The cap closes the motor end of a robot joint and carries the rear shaft bearing; six a year. All depths are from the motor shell's end face, which is 64 mm across with a 55.04 mm bore and three M2.5 threads on a 59.5 mm circle, at 20°, 140° and 260°. The bearing is 24 × 5 mm and lies just behind that face. The windings come within 1 mm of the face, out to a diameter of 50 mm. A 20 mm magnet ring on the shaft turns 6 to 7.5 mm behind it. A round circuit board sits 8.8 mm behind, screwed down on a 33 mm circle at 60°, 180° and 300°, and sheds 4 W through a soft pad onto the cap. The motor's leads pass at a radius of 16 mm, at 120°, in a 4 mm sleeve.

The bearing has to run true with the one at the shell's far end. The cap therefore has a 54.98 mm pilot, 0.03 mm a side in the shell's bore, turned in one chucking with the bearing's 23.99 mm seat. The pilot is a ring only 1.5 mm high and wide, which passes outside the windings.

Most of the cap is 2.5 mm thick. A boss 39 mm across brings the middle to 5.8 mm. That gives the bearing a seat 5.1 mm deep and the board's screws 5.8 mm of M2.5 thread, and it leaves 3 mm to the board, which the soft pad fills. Its flat face and the 6061 lead the 4 W out to the shell.

The magnet turns only 0.2 mm behind the boss, so the middle is open to 21 mm, 0.5 mm a side more than the magnet. That still leaves a lip behind the bearing. The 4 mm hole for the leads fits between bearing seat and boss edge.

The part in FreeCAD (millimetres):

```python
"""Large motor cap.

z = 0 is the joint's plane of rotation. The motor shell's end face lies at z = -33.5, and what is behind it lies further toward -z.
Angles run anticlockwise as seen from the motor.
"""

import math
import FreeCAD as App
import Part
from FreeCAD import Vector

CLEAR = {2.5: 2.9}
BEARINGS = {6802: (15, 24, 5, 17.9)}  # bore, outside, width, inner ring
PRESS = 0.02
Z = Vector(0, 0, 1)
can, stator, iron = 64, 55, 14
bearing = 6802
STACK_TOP = -15.5
can_end = STACK_TOP - iron - 4
cap_z, cap_back = can_end - 2.5, can_end - 5.8
CAP_BOSS = 39
DRIVE_BC = 33
DRIVE_START = 60
LEAD_ANGLE = 120
LEAD_R = 16


def polar(r, degrees):
    return Vector(r * math.cos(math.radians(degrees)), r * math.sin(math.radians(degrees)), 0)


def bolt_circle(d, z, count, start=0):
    return [polar(d / 2, start + 360 * k / count) + Z * z for k in range(count)]


def outline(points):
    """Half a section, to revolve about Z: corners (r, z), or (r, z, chamfer)."""
    corners, out = [Vector(p[0], 0, p[1]) for p in points], []
    for k, (p, at) in enumerate(zip(points, corners)):
        sides = (corners[k - 1], corners[(k + 1) % len(corners)])
        out += [at + (side - at).normalize() * p[2] for side in sides] if len(p) > 2 else [at]
    return Part.Face(Part.makePolygon(out + [out[0]]))


def holes(seats, d, depth):
    """Tools for through holes, from seats on the back toward the motor."""
    top = 0.4
    return [Part.makeCylinder(d / 2, depth + 2 * top, at - Z * top, Z) for at in seats]


def cap_seats(z):
    return bolt_circle((can + stator) / 2, z, 3, 20)


def drive_seats(z):
    return bolt_circle(DRIVE_BC, z, 3, DRIVE_START)


def motor_cap_holes():
    return (holes(cap_seats(cap_z), CLEAR[2.5], can_end - cap_z) + holes(drive_seats(cap_back), 2.5, can_end - cap_back)
            + holes(bolt_circle(2 * LEAD_R, cap_back, 1, LEAD_ANGLE), 4, can_end - cap_back))


pilot, race = stator / 2 - 0.01, (BEARINGS[bearing][1] - PRESS / 2) / 2
section = outline([(race, can_end, 0.3), (pilot - 1.5, can_end), (pilot - 1.5, can_end + 1.5), (pilot, can_end + 1.5, 0.3), (pilot, can_end), (can / 2, can_end),
                   (can / 2, cap_z, 0.3), (CAP_BOSS / 2, cap_z), (CAP_BOSS / 2, cap_back, 0.3), (race - 1.5, cap_back), (race - 1.5, can_end - 5.1), (race, can_end - 5.1)])
cap = section.revolve(Vector(0, 0, 0), Z, 360)

result = cap.cut(motor_cap_holes())
Part.show(result)
```
